The front cover of a mobile robot is formed from 3 mm ABS sheet and needs a sunken panel for an emergency stop button and a lamp, so that neither is struck when the robot meets something. Measured from the robot's centreline and the floor, the cover's window runs from 125 to 275 mm across and from 129 to 176 mm up, with 5 mm corners. The wall there bows at 1,600 mm radius and leans back 2.5°. The button, with a 22 mm barrel and standing 18 mm high, goes at 165 across and 152 up; the lamp, with an 8 mm barrel, at 250 and 139. Both are held by ring nuts from behind. People hit the button hard. 300 a year.

A pocket sunk into an upright wall would lock the cover onto its forming tool, so it has to be a piece of its own, bonded in from behind. I mould it in ABS, which bonds well to the ABS cover and takes the same kind of paint.

The floor is 19 mm deep, upright, and follows the direction of the bowed wall at the pocket's middle. That keeps the 18 mm button just inside the wall's surface. The floor is 3 mm thick for the blows on the button; the side walls are about 2 mm.

Behind the cover a flange, 2 mm thick and 6 mm wider than the window all round, gives the bonding area. A collar fills the window's edge with 0.2 mm to spare. Both follow the cover's bow and lean.

For the mould, the walls have 0.7° of draft and inside corners are rounded to 1.2 mm. The 22.5 and 8.5 mm holes are drilled afterwards, which keeps the tool simple.

CAD program (FreeCAD, mm):

```python
"""Front left bezel."""

import FreeCAD as App
import Part
from FreeCAD import Vector
from math import cos, radians, sin, sqrt, tan

HALF_L, BOW_R = 468, 1600
WAIST = 53
LEAN = 2.5  # degrees by which the cover's wall leans back
SKIN = 3
MOULD_DRAFT = 0.7
FIT = 0.2  # gap round what is bonded into a shell
window, depth = (125, 275, 129, 176), 19  # (y0, y1, z0, z1), depth
RECESS_R, RECESS_WALL, RECESS_FLOOR = 5, 2, 3
ROOT_R, CUP_R = 1.2, 3  # inside corners of a bezel; outside corner of its cup
STOP_HOLE, LAMP_HOLE = 22, 8  # diameters of the barrels; each hole is drilled 0.5 wider
STOPS = ((165, 152),)
LAMPS = ((250, 139),)
PANEL_PARTS = {STOP_HOLE: STOPS, LAMP_HOLE: LAMPS}
HOUSING_TOP = 229


def polar(r, angle, centre=(0, 0)):
    return centre[0] + r * cos(radians(angle)), centre[1] + r * sin(radians(angle))


def oblong(x, y0, y1, z0, z1, r):
    """A wire round a rectangle with rounded corners, square to the x axis."""
    corners = ((y1 - r, z1 - r), (y0 + r, z1 - r), (y0 + r, z0 + r), (y1 - r, z0 + r))
    arcs = [[Vector(x, *polar(r, 90 * k + turn, centre)) for turn in (0, 45, 90)]
            for k, centre in enumerate(corners)]
    edges = []
    for arc, following in zip(arcs, arcs[1:] + arcs[:1]):
        edges.append(Part.Arc(*arc).toShape())
        edges.append(Part.LineSegment(arc[2], following[0]).toShape())
    return Part.Wire(edges)


def grown(window, by):
    return window[0] - by, window[1] + by, window[2] - by, window[3] + by


def lean_at(z):
    return (z - WAIST) * tan(radians(LEAN))


def wall(inset):
    """All that lies inside the leaning, bowed end wall."""
    top = HOUSING_TOP + 10
    return Part.makeCone(BOW_R - inset, BOW_R - inset - lean_at(top), top - WAIST,
                         Vector(HALF_L - BOW_R, 0, WAIST))


def skin_x(y, z):
    """How far forward the bowed end wall lies."""
    return HALF_L - BOW_R + sqrt((BOW_R - lean_at(z)) ** 2 - y ** 2)


def recess_floor():
    """The middle of the recess's floor, with x pointing out of the recess and z up."""
    y, z = (window[0] + window[1]) / 2, (window[2] + window[3]) / 2
    normal = Vector(skin_x(y, z) - HALF_L + BOW_R, y, 0).normalize()
    return App.Placement(Vector(skin_x(y, z), y, z) - normal * depth,
                         App.Rotation(Vector(1, 0, 0), normal))


def recess_cup(inset, below, radius):
    """A drafted plug through a recess's window, down to so much below its floor, where its edge is rounded."""
    x0, x1 = 400, HALF_L
    narrowing = (x1 - x0) * tan(radians(MOULD_DRAFT))
    plug = Part.makeLoft([
        oblong(x0, *grown(window, -inset - narrowing), RECESS_R - inset - narrowing),
        oblong(x1, *grown(window, -inset), RECESS_R - inset),
    ], True, True)
    outside = Part.makeBox(100, 400, 200, Vector(-below, -200, -100))
    plug = plug.common(outside.transformed(recess_floor().toMatrix()))
    bottom = min(plug.Faces, key=lambda face: face.CenterOfMass.x)
    return plug.makeFillet(radius, bottom.Edges)


def bezel_moulding():
    layers = []
    for by, outer, inner in ((6, SKIN, SKIN + RECESS_WALL), (-FIT, 0, SKIN)):  # flange and collar
        block = Part.Face(oblong(380, *grown(window, by), RECESS_R + by)).extrude(Vector(100, 0, 0))
        layers.append(block.common(wall(outer)).cut(wall(inner)))
    flange, collar = layers
    cup = recess_cup(FIT, RECESS_FLOOR, CUP_R).common(wall(SKIN))
    body = flange.fuse(collar).removeSplitter().fuse(cup).removeSplitter()

    # round the root of the cup on the back of the flange
    back = min([face for face in body.Faces if len(face.Wires) > 1], key=lambda face: face.CenterOfMass.x)
    root = min(back.Wires, key=lambda wire: wire.Length)
    body = body.makeFillet(ROOT_R, root.Edges)
    return body.cut(recess_cup(RECESS_WALL, 0, ROOT_R))


part = bezel_moulding()
floor = recess_floor()
across = floor.Rotation.multVec(Vector(0, 1, 0))
for d, spots in PANEL_PARTS.items():
    for y, z in spots:
        start = Vector(-RECESS_FLOOR - 1, (y - floor.Base.y) / across.y, z - floor.Base.z)
        hole = Part.makeCylinder((d + 0.5) / 2, RECESS_FLOOR + 2, start, Vector(1, 0, 0))
        part = part.cut(hole.transformed(floor.toMatrix()))

result = part.removeSplitter()
Part.show(result)
```
